- Closes a servo's gear train from above, carries the servo in its panel and ends the output's travel.
- Datum: middle of the 40 x 20 housing; heights from the gear deck's face.
- Panel: opening 40.5 x 20.5, its face at 2.7; four 4 mm rubber-grommet fixings on 49 x 9.8.
- Deck: lip 38.0 x 18.0 outside, 1.7 high, open at the corners and, from x = -8.9 to 6.9, along both sides. Aluminium case below, top edge at -0.9.
- Gear pins, 2 mm: x = -1, to height 12.4, 120 N; x = -10, to 11.5. Each ends in a bush 3.6 across, 1.8 long, from height 10.0; gears reach 9.8.
- Wheels to clear: at x = 10, 17.3 across, heights 3.6 to 7.1; at x = -1, 15.1 across, 0.4 to 1.4, and 14.8 across, 7.6 to 9.6; at x = -10, 14.8 across, 1.8 to 3.0.
- Bearing cap at x = 10: spigot 12 across, heights 10.0 to 11.8, 113 N; its 1.6 mm screws at x = 4.1, y = ±7.9.
- Stop pin, 1.5 mm, on the output at radius 6.4, top at 9.5; 153 N at 90 degrees each way from +x.
- Four 2 mm screws from below at ±17.7, ±7.7, tips at 4.8.
- Horn load 49 N at height 18.8.
- Label 10.6 x 14.8, 0.1 thick, glued on top at x = -4.6.
- 20,000 yearly.

So many bosses, seats and ears in one piece call for moulding, in PA6-GF30 for stiffness. The gear centres depend on how this part sits on the deck, so corner pads are 0.06 tight on the deck's lip, and the screws only clamp. The skirt stops 0.1 above the aluminium; otherwise the screws would pull on the case and leave the deck loose.

The ears are 2.4 thick and 18.2 wide. A 49 N sideways pull, 16.1 above the panel, puts about 40 N on each fixing and bends the ear to about 21 MPa at the wall. A gusset stiffens each one. Slots open the holes to the ears' tips.

Two posts, 4 mm thick, hang from the roof to catch the stop pin; 153 N bends them to about 30 MPa. The cap's spigot presses into a collar bored 11.94, and the bushes into 3.57 holes. Screw pilots are 1.7, so the 2 mm screws form their own thread.

The part in build123d (millimetres):

```python
"""Gear cover. z = 0 is the servo's underside, 24.6 below the gear deck's face."""

from collections import namedtuple
from functools import cache
from math import radians, sin, tan
from build123d import *

LENGTH, WIDTH, CORNER_R = 40, 20, 2
Z_CASE_TOP = 23.7
DRAFT = 0.6
DIE_R = 0.4
ROOM_L, ROOM_W, ROOM_R, SPIGOT_PLAY = 38.1, 18.1, 1.7, 0.05  # inside of the gear cover and the case's rebates
SCREW_X, SCREW_Y, Z_SCREW_SEAT = 17.7, 7.7, 1.4
CASE_SCREW = (2, 28, 3.1, 1.2)  # thread, length, head diameter, head height
SCREW_PILOT = 1.7
TIP_GAP = 0.6
Z_EAR, EAR_T, EAR_SPAN, EAR_W, EAR_R, EAR_ROOT_R = 27.3, 2.4, 53.6, 18.2, 0.9, 0.4
MOUNT_X, MOUNT_Y, MOUNT_D, MOUNT_SLOT = 49, 9.8, 4, 2.3  # standard servo mount, for rubber grommets with eyelets
GUSSET_L, GUSSET_SLOPE, GUSSET_T = 3.3, 37, 1.3
Z_SHOULDER, SHOULDER_FALL, SHOULDER_R, BEND_R = 36.4, 10, 0.7, 10
COVER_DRAFT, NOSE_DRAFT = 1, 2.5
Z_TOP, HUMP_W, HUMP_DRAFT, HUMP_R, HUMP_FOOT_R = 37.5, 17, 5, 1, 0.4
X_BEVEL, BEVEL, X_END_BEVEL, END_BEVEL, EDGE_R = -13.7, 41, 18.3, 54, 0.3
X_PAD, PAD_L, PAD_W, PAD_H, PAD_R = -4.6, 11.8, 16.1, 0.8, 1
LABEL_L, LABEL_W, LABEL_T, LABEL_R = 10.6, 14.8, 0.1, 0.6
X_SEAM = 1.6
SEAM_GAP = 0.1
CAP_SCREW_X = 4.1
CAP_SCREW_Y = 7.9
CAP_PILOT = 1.35
CAP_BOSS_D = 3.3
SPIGOT_D, SPIGOT_PRESS, COLLAR_D = 12, 0.06, 14  # the cap is tight in a collar of the cover
FIT_L, FIT_PRESS = 6, 0.06  # pads in the cover's corners, which are tight on the deck's lip
ROOF, COVER_BOSS_R, POST_T, POST_Y = 1.2, 2, 4, 5.1
X_HOLD_DOWN, Y_HOLD_DOWN = 5.5, 8.1  # ribs that keep the deck's rim from lifting
Stage = namedtuple("Stage", "module pinion wheel backlash")
STAGE_3, STAGE_4 = Stage(0.3, 12, 48, 0.02), Stage(0.4, 13, 42, 0.015)  # they set the horn's play
X_OUTPUT = 10
X_CENTRE = X_OUTPUT - STAGE_4.module * (STAGE_4.pinion + STAGE_4.wheel) / 2
X_END = X_CENTRE - STAGE_3.module * (STAGE_3.pinion + STAGE_3.wheel) / 2
FACE_3 = 2
FACE_4 = 3.5
FACE_GAP = 0.5
Z_WHEEL_1 = 25
Z_WHEEL_3 = 32.2
Z_OUTPUT = 28.2
THRUST, END_PLAY = 0.2, 0.2  # each pinion's shank stands proud of its wheel as a thrust face
BUSH_PRESS = 0.03
LEAD_IN, SMALL_LEAD, EDGE = 0.3, 0.2, 0.1  # chamfers: of a fit, of one in a thin wall, of a broken edge
PIN_D = 2
CENTRE_PIN_L = 14
BUSH_D, BUSH_L, BUSH_BOSS_D = 3.6, 1.8, 5.6
Z_DECK_FOOT = 22.2
Z_DECK = 24.6
STOP_D = 1.5
STOP_L = 5
STOP_DEPTH = 2.6
Z_CEILING = Z_SHOULDER - ROOF
Z_GEAR_TOP = Z_WHEEL_3 + FACE_3 + THRUST
Z_DECK_BUSH, Z_COVER_BUSH = Z_WHEEL_1 - THRUST - BUSH_L, Z_GEAR_TOP + END_PLAY
Z_STOP = Z_OUTPUT + FACE_4 - STOP_DEPTH
DECK_L, DECK_W = ROOM_L - 2 * SPIGOT_PLAY, ROOM_W - 2 * SPIGOT_PLAY
Z_POST = Z_OUTPUT + FACE_4 + FACE_GAP
Z_LABEL = Z_TOP + PAD_H - LABEL_T
CORNERS = [(i * SCREW_X, j * SCREW_Y) for i in (-1, 1) for j in (-1, 1)]
CAP_SCREWS = [(CAP_SCREW_X, j * CAP_SCREW_Y) for j in (-1, 1)]


def slope(angle):
    return tan(radians(angle))


def slab(length, width, radius, z0, z1, at=(0, 0), draft=DRAFT):
    """A block with round corners that has its sizes at z0 and narrows toward z1."""
    with BuildPart() as block:
        for z, less in ((z0, 0), (z1, abs(z1 - z0) * slope(draft))):
            with BuildSketch(Plane((*at, z))) as outline:
                Rectangle(length - 2 * less, width - 2 * less)
                if radius:
                    fillet(outline.vertices(), radius - less)
        loft(ruled=True)
    return block.part


def turned(profile, at=(0, 0)):
    """An upright solid of revolution from (diameter, z) corners."""
    with BuildPart() as solid:
        with BuildSketch(Plane((*at, 0), x_dir=(1, 0, 0), z_dir=(0, -1, 0))):
            Polygon(*[(d / 2, z) for d, z in profile], align=None)
        revolve(axis=Axis((*at, 0), (0, 0, 1)))
    return solid.part


def peg(d, z0, z1, at=(0, 0), draft=DRAFT):
    """A boss or core pin that has its diameter at z0 and narrows toward z1."""
    return turned([(0, z0), (d, z0), (d - 2 * abs(z1 - z0) * slope(draft), z1), (0, z1)], at)


def socket(d, mouth, floor, at=(0, 0), lead=LEAD_IN):
    """A straight seat with a lead-in at its mouth."""
    inward = lead if floor > mouth else -lead
    return turned([(0, mouth), (d + 2 * lead, mouth), (d, mouth + inward), (d, floor), (0, floor)], at)


def corner_blocks(radius, z0, z1, draft=DRAFT):
    """Blocks that fill the four corners of the case, rounded about its screws."""
    size = 4 * CORNER_R
    reach = size / 2 - radius
    return [slab(size, size, radius, z0, z1, (x + reach * x / abs(x), y + reach * y / abs(y)), draft) for x, y in CORNERS]


def above(x, z, fall, radius=0):
    """What lies above a surface that is level at z, and falls toward -x from x."""
    with BuildPart() as cut:
        with BuildSketch(Plane.XZ) as side:
            Polygon((x - LENGTH, z - LENGTH * slope(fall)), (x, z), (LENGTH, z), (LENGTH, z + WIDTH), (x - LENGTH, z + WIDTH), align=None)
            if radius:
                fillet(side.vertices().sort_by_distance((x, z))[0], radius)
        extrude(amount=WIDTH, both=True)
    return cut.part


def beyond_end(z, inset=0, radius=0):
    """What lies above a surface that is level at z, and runs into the bevel at the output end."""
    x = X_END_BEVEL + (Z_TOP - z) / slope(END_BEVEL) - inset / sin(radians(END_BEVEL))
    return above(-x, z, END_BEVEL, radius).rotate(Axis.Z, 180)


@cache
def hump():
    """The raised top, from bevel to bevel. The cover and the cap share it."""
    height = Z_TOP - Z_EAR - EAR_T
    with BuildPart() as top:
        add(slab(2 * LENGTH, HUMP_W + 2 * height * slope(HUMP_DRAFT), 0, Z_TOP - height, Z_TOP, draft=HUMP_DRAFT))
        add([above(X_BEVEL, Z_TOP, BEVEL), beyond_end(Z_TOP)], mode=Mode.SUBTRACT)
        bevels = top.faces().filter_by(lambda face: abs(face.normal_at().X) > 0.5)
        fillet([edge for bevel in bevels for edge in bevel.edges().sort_by(Axis.Y)[::3]], HUMP_R)
        fillet(top.faces().sort_by(Axis.Z)[-1].edges(), EDGE_R)
    return top.part


def cover_skin():
    rise = Z_TOP - Z_EAR
    side, nose = rise * slope(COVER_DRAFT), rise * slope(NOSE_DRAFT)
    with BuildPart() as skin:
        with BuildSketch(Plane.XY.offset(Z_EAR)):
            RectangleRounded(LENGTH, WIDTH, CORNER_R)
        with BuildSketch(Plane.XY.offset(Z_TOP)):
            with Locations(((nose - side) / 2, 0)):
                RectangleRounded(LENGTH - side - nose, WIDTH - 2 * side, CORNER_R)
        loft(ruled=True)
        add([above(0, Z_SHOULDER, SHOULDER_FALL, BEND_R), beyond_end(Z_SHOULDER, radius=HUMP_R)], mode=Mode.SUBTRACT)
        top = skin.faces().filter_by(lambda face: face.normal_at().Z > 0.5)
        walls = skin.faces().filter_by(lambda face: 0 < face.normal_at().Z < 0.1)
        fillet([edge for edge in top.edges() if edge in walls.edges()], SHOULDER_R)
        with BuildPart():
            add(hump())
            add(slab(X_SEAM + LENGTH / 2 - SHOULDER_R, WIDTH, 0, Z_SHOULDER - 4 * ROOF, Z_TOP + ROOF, ((X_SEAM - LENGTH / 2 + SHOULDER_R) / 2, 0)), mode=Mode.INTERSECT)
        fillet(skin.edges(Select.NEW).filter_by_position(Axis.X, -LENGTH, X_SEAM - EDGE_R), HUMP_FOOT_R)
        add(slab(LENGTH, WIDTH, CORNER_R, Z_EAR, Z_CASE_TOP + SEAM_GAP))  # the skirt stays off the case, so that the screws clamp the deck
        # Label pad
        with BuildPart() as pad:
            add(slab(PAD_L, PAD_W, PAD_R, Z_TOP, Z_TOP + PAD_H, (X_PAD, 0), HUMP_DRAFT))
            fillet(pad.edges().group_by(Axis.Z)[-1], EDGE_R)
            add(slab(LABEL_L + 2 * SEAM_GAP, LABEL_W + 2 * SEAM_GAP, LABEL_R, Z_TOP + PAD_H, Z_LABEL, (X_PAD, 0), 0), mode=Mode.SUBTRACT)
        # Mounting ears
        with BuildPart():
            add(slab(EAR_SPAN, EAR_W, EAR_R, Z_EAR, Z_EAR + EAR_T))
            for x, y, _ in (tuple(place.position) for place in GridLocations(MOUNT_X, MOUNT_Y, 2, 2)):
                add(peg(MOUNT_D, Z_EAR + EAR_T, Z_EAR, (x, y)), mode=Mode.SUBTRACT)
                add(slab(MOUNT_D, MOUNT_SLOT, 0, Z_EAR + EAR_T, Z_EAR, (x * EAR_SPAN / MOUNT_X, y)), mode=Mode.SUBTRACT)
        ears = skin.faces().filter_by(Plane.XY).filter_by_position(Axis.Z, Z_EAR + EAR_T / 2, Z_EAR + 2 * EAR_T)
        fillet(ears.edges().filter_by_position(Axis.X, -LENGTH / 2, LENGTH / 2), EAR_ROOT_R)
        with BuildSketch(Plane.XZ):
            reach = GUSSET_L + SHOULDER_R
            for end in (-1, 1):
                tip = end * (LENGTH / 2 + GUSSET_L)
                corners = [(tip, Z_EAR + EAR_T), (tip - end * reach, Z_EAR + EAR_T + reach * slope(GUSSET_SLOPE)), (tip - end * reach, Z_EAR + EAR_T)]
                Polygon(*corners[::end], align=None)
        extrude(amount=GUSSET_T / 2, both=True)
    return skin.part


def cover_room():
    """The hollow of the gear cover, round its bosses and stop posts."""
    with BuildPart() as room:
        add(slab(ROOM_L, ROOM_W, ROOM_R, Z_CASE_TOP, Z_TOP))
        add([above(0, Z_CEILING, SHOULDER_FALL), beyond_end(Z_CEILING, ROOF)], mode=Mode.SUBTRACT)
        with BuildPart(mode=Mode.SUBTRACT):  # fitting pads
            add([slab(2 * FIT_L, 2 * FIT_L, 0, Z_TOP, Z_DECK_FOOT, (i * ROOM_L / 2, j * ROOM_W / 2)) for i in (-1, 1) for j in (-1, 1)])
            add(slab(DECK_L - FIT_PRESS, DECK_W - FIT_PRESS, ROOM_R, Z_DECK_FOOT, Z_TOP), mode=Mode.SUBTRACT)
        with BuildPart():
            nose, end = -SCREW_X, X_SEAM - ROOF
            add(slab(end - nose, HUMP_W - 2 * ROOF + DIE_R, HUMP_R, Z_EAR + EAR_T, Z_TOP, ((end + nose) / 2, 0), 2 * COVER_DRAFT))
            add(above(X_BEVEL + ROOF * slope(BEVEL / 2), Z_TOP - ROOF, BEVEL), mode=Mode.SUBTRACT)
        with BuildPart(mode=Mode.SUBTRACT):
            add(corner_blocks(COVER_BOSS_R, Z_TOP, Z_DECK))
            for x in (X_CENTRE, X_END):
                add(peg(BUSH_BOSS_D, Z_TOP, Z_COVER_BUSH, (x, 0)))
            add(peg(COLLAR_D, Z_SHOULDER, Z_COVER_BUSH, (X_OUTPUT, 0)))
            for x, y in CAP_SCREWS:
                side = y / abs(y)
                add(slab(CAP_BOSS_D, 2 * CAP_BOSS_D, CAP_BOSS_D / 2 - DIE_R / 4, Z_SHOULDER, Z_POST, (x, y + side * CAP_BOSS_D / 2)))
                face = X_OUTPUT - STOP_D / 2 + (Z_CEILING - Z_STOP - STOP_L) * slope(DRAFT)
                add(slab(POST_T, WIDTH / 2 - POST_Y, 0, Z_CEILING, Z_POST, (face - POST_T / 2, side * (WIDTH / 2 + POST_Y) / 2)))
                add(slab(ROOF, WIDTH / 2 - Y_HOLD_DOWN, 0, Z_CEILING, Z_DECK, (X_HOLD_DOWN, side * (WIDTH / 2 + Y_HOLD_DOWN) / 2)))
    return room.part


with BuildPart() as cover:
    add(cover_skin())
    add(cover_room(), mode=Mode.SUBTRACT)
    add(socket(SPIGOT_D - SPIGOT_PRESS, Z_SHOULDER, Z_COVER_BUSH, (X_OUTPUT, 0)), mode=Mode.SUBTRACT)
    for x in (X_CENTRE, X_END):
        add(socket(BUSH_D - BUSH_PRESS, Z_COVER_BUSH, Z_COVER_BUSH + BUSH_L, (x, 0)), mode=Mode.SUBTRACT)
    add(peg(PIN_D + 2 * EDGE, Z_COVER_BUSH, Z_DECK_BUSH + CENTRE_PIN_L + END_PLAY, (X_CENTRE, 0)), mode=Mode.SUBTRACT)
    for at in CORNERS:
        add(socket(SCREW_PILOT, Z_DECK, Z_SCREW_SEAT + CASE_SCREW[1] + TIP_GAP, at), mode=Mode.SUBTRACT)
    for at in CAP_SCREWS:
        add(socket(CAP_PILOT, Z_SHOULDER, Z_POST, at, SMALL_LEAD), mode=Mode.SUBTRACT)

result = cover.part
```
